- Holds and cools a motor controller on a drone's arm, in the rotor's downwash.
- Datum: the arm tube's axis; x along it, z out toward the controller, mm.
- Tube: carbon, 50 outside. It must not be drilled here.
- A second controller sits on the tube's far side at the same place, and needs the same part.
- Downwash: along y, since the controllers sit on the arm's flanks. The motor pod's cover encloses the part from about x 39 on.
- Circuit board: 112 x 46, underside at z 32. M3 screws at (±35, ±18), (40, 8.5) and (-51.5, -18.5). Its hot parts cover 60 x 42 in the middle.
- Lid: sealed all round on a flat at z 31, from x -59 to 69 and 54 wide.
- Current: 31 A steady and 77 A for seconds, at 52 V.
- Rain and spray must stay out of the board's space.
- 16,000 a year.

Two controllers face each other across a tube that can't be drilled, so two equal sinks clamp it between them. Each has two saddles of 25 mm radius. On one side the bosses are drilled through for M4, on the other they are tapped, so any two parts fit together. Each stops 1 mm short of the middle; the 2 mm gap ensures that they grip the tube.

Die-cast A380 gives floor, fins, saddles and bosses in one shot, and 16,000 a year justify the die. Draft runs away from the parting at the lid's flat.

The floor is 3 mm thick and closed, which keeps water out. Fifteen fins, 2.4 mm thick at the root, reach toward the tube and stop 1 mm from it. They lie across the arm, along the downwash. Twelve are open to it at both sides; the three from x 42 on lie inside the motor pod, out of it.

Six posts hold the board 1 mm above the floor. A 1.25 mm thermal pad is squeezed there by a fifth. Bosses under the posts give the blind M3 threads their depth without piercing the floor. Alone, the boss at (40, 8.5) would stop 0.05 mm short of the fin at x 35, and the one at (-51.5, -18.5) would only graze the fin at x -56. The die's steel would be a knife edge there and break, so a web 7 mm wide joins each of these bosses to that fin.

The model, in CadQuery:

```python
"""Controller sink."""

import math
import cadquery as cq

PITCH = {3: 0.5, 4: 0.7, 5: 0.8, 6: 1, 8: 1.25, 10: 1, 12: 1}  # M10 and M12 are fine
CLEAR = {3: 3.4, 4: 4.5, 5: 5.5, 6: 6.6}
TUBE_D = 50
ESC_HALF = 59
ESC_W = 27
ESC_FLOOR = 28
ESC_SEAT = 31
ESC_BOARD_Z = 32
ESC_SCREWS = [(x, y) for x in (-35, 35) for y in (-18, 18)]
ESC_END = 69
ESC_BOARD_SCREWS = [(40, 8.5), (-51.5, -18.5)]
ESC_CLAMP_X, ESC_CLAMP_Y, ESC_GAP = 21, 31.5, 1
ESC_FINS = (-56, -49, -42, -35, -28, -14, -7, 0, 7, 14, 28, 35, 42, 49, 56)


def tan(a):
    return math.tan(math.radians(a))


def both(half):
    return -half, half


def pegs(places, z, d, height, draft):
    """Rounds of diameter d at their base, which narrow by the draft; a negative height points down."""
    length = abs(height)
    cone = cq.Solid.makeCone(
        d / 2, d / 2 - length * tan(draft), length, cq.Vector(0, 0, 0), cq.Vector(0, 0, height / length)
    )
    return (
        cq.Workplane("XY", origin=(0, 0, z))
        .pushPoints(places)
        .eachpoint(lambda loc: cone.moved(loc), useLocalCoordinates=True)
    )


def rib(center, length, width, zs, draft):
    """A block, length along x and width along y, which narrows by the draft from the first z to the second."""
    inset = abs(zs[1] - zs[0]) * tan(draft)
    return (
        cq.Workplane("XY", origin=(*center, zs[0]))
        .rect(length, width)
        .workplane(offset=zs[1] - zs[0])
        .rect(length - 2 * inset, width - 2 * inset)
        .loft(ruled=True)
    )


def floor_plate(draft=2, r=2):
    length, width, height = ESC_HALF + ESC_END, 2 * ESC_W, ESC_SEAT - ESC_FLOOR
    inset = height * tan(draft)
    top = cq.Sketch().rect(length, width).vertices().fillet(r)
    bottom = cq.Sketch().rect(length - 2 * inset, width - 2 * inset).vertices().fillet(r - inset)
    return (
        cq.Workplane("XY", origin=((ESC_END - ESC_HALF) / 2, 0, ESC_SEAT))
        .placeSketch(top, bottom.moved(cq.Location(cq.Vector(0, 0, -height))))
        .loft(ruled=True)
    )


def tube(d):
    return cq.Workplane("YZ", origin=(-ESC_HALF, 0, 0)).circle(d / 2).extrude(2 * ESC_HALF)


def drills(places, z, d, core, depth, drilled, down=False, lead=2.0):
    """What the drills and taps take away."""
    r, core = d / 2, core / 2
    step = [(r, depth), (core, depth)] if core < r else []
    profile = [(0, -lead), (r, -lead), *step, (core, drilled), (0, drilled + core / tan(59))]
    tool = cq.Workplane("XZ").polyline(profile).close().revolve(360, (0, 0, 0), (0, 1, 0))
    if down:
        tool = tool.rotate((0, 0, 0), (1, 0, 0), 180)
    cutter = tool.val()
    return (
        cq.Workplane("XY", origin=(0, 0, z))
        .pushPoints(places)
        .eachpoint(lambda loc: cutter.moved(loc), useLocalCoordinates=True)
    )


def tapped(places, z, m, depth, down=False):
    return drills(places, z, m, round(m - PITCH[m], 1), depth, depth + 2.5 * PITCH[m], down)


def sink_casting():
    """A finned floor with two saddles; a pair of them clamps the tube."""
    screws = ESC_SCREWS + ESC_BOARD_SCREWS
    sink = cq.Workplane("XY")
    for x in ESC_FINS:
        sink = sink.union(rib((x, 0), 2.4, 2 * (ESC_W - 1), (ESC_FLOOR, 14), 2))
    sink = sink.union(pegs(screws, ESC_FLOOR, 7.5, -5, 3))
    for (px, py), x in zip(ESC_BOARD_SCREWS, (35, -56)):  # webs to the fins beside, so that the die has no knife edge
        sink = sink.union(rib(((px + x) / 2, py), abs(px - x), 7, (ESC_FLOOR, ESC_FLOOR - 5), 3))
    sink = sink.cut(tube(TUBE_D + 2)).union(floor_plate())
    for x in both(ESC_CLAMP_X):
        sink = sink.union(rib((x, 0), 5, 2 * ESC_CLAMP_Y, (ESC_SEAT, ESC_GAP), 1.5))
        sink = sink.union(pegs([(x, y) for y in both(ESC_CLAMP_Y)], ESC_SEAT, 10, ESC_GAP - ESC_SEAT, 1.2))
    sink = sink.union(pegs(screws, ESC_SEAT, 7, ESC_BOARD_Z - ESC_SEAT, 3))
    return sink.cut(tube(TUBE_D))


clear_depth = ESC_SEAT - ESC_GAP + 0.6

result = (
    sink_casting()
    .cut(tapped(ESC_SCREWS, ESC_BOARD_Z, 3, 5.4, down=True))
    .cut(tapped(ESC_BOARD_SCREWS, ESC_BOARD_Z, 3, 4.2, down=True))
    .cut(drills([(x, ESC_CLAMP_Y) for x in both(ESC_CLAMP_X)], ESC_GAP, CLEAR[4], CLEAR[4], clear_depth, clear_depth))
    .cut(tapped([(x, -ESC_CLAMP_Y) for x in both(ESC_CLAMP_X)], ESC_GAP, 4, 10))
)
```
